A drone's body consists of two 2 mm aluminium plates, held 46 mm apart face to face. We need the support that stands between them under each of the battery tray's four fixing points, where both plates have a 4.5 mm hole on the same upright axis. The tray and its packs press down through the upper plate with about 280 N a support in a hard landing, and the support must also hold the plates together when the load reverses. It sits inside the body, behind a splash guard; 480 are needed a year.

The support keeps the plates 46 mm apart and ties them together, so I make it a 46 mm round post with an M4 thread in each end, for screws through the 4.5 mm holes.

At 10 mm diameter there are 3 mm of metal round the thread. The end face, less its chamfer and the plate's hole, bears on 48 mm², so 280 N gives only 6 MPa. 6061-T6 is ample.

The holes run 14 mm deep for 12 mm of thread, three diameters. That leaves 18 mm solid in the middle, and no long hole to drill.

It is turned from round bar: faced to length, chamfered 0.5 mm and tapped at both ends. The faces set the plates' distance, so length and squareness are what matter. It is anodised with the threads masked.

The part in CadQuery (millimetres):

```python
"""Pillar."""

import cadquery as cq

LEAD_IN = 0.5
PLATE_GAP = 46
POST_TAP = 12
PILLAR_D = 10

pillar = (
    cq.Workplane("XY")
    .circle(PILLAR_D / 2)
    .extrude(PLATE_GAP)
    .faces("<Z or >Z")
    .edges()
    .chamfer(LEAD_IN)
    .faces("<Z")
    .workplane(origin=(0, 0, 0))
    .hole(4, POST_TAP + 2)
    .faces(">Z")
    .workplane(origin=(0, 0, PLATE_GAP))
    .hole(4, POST_TAP + 2)
)

result = pillar
```
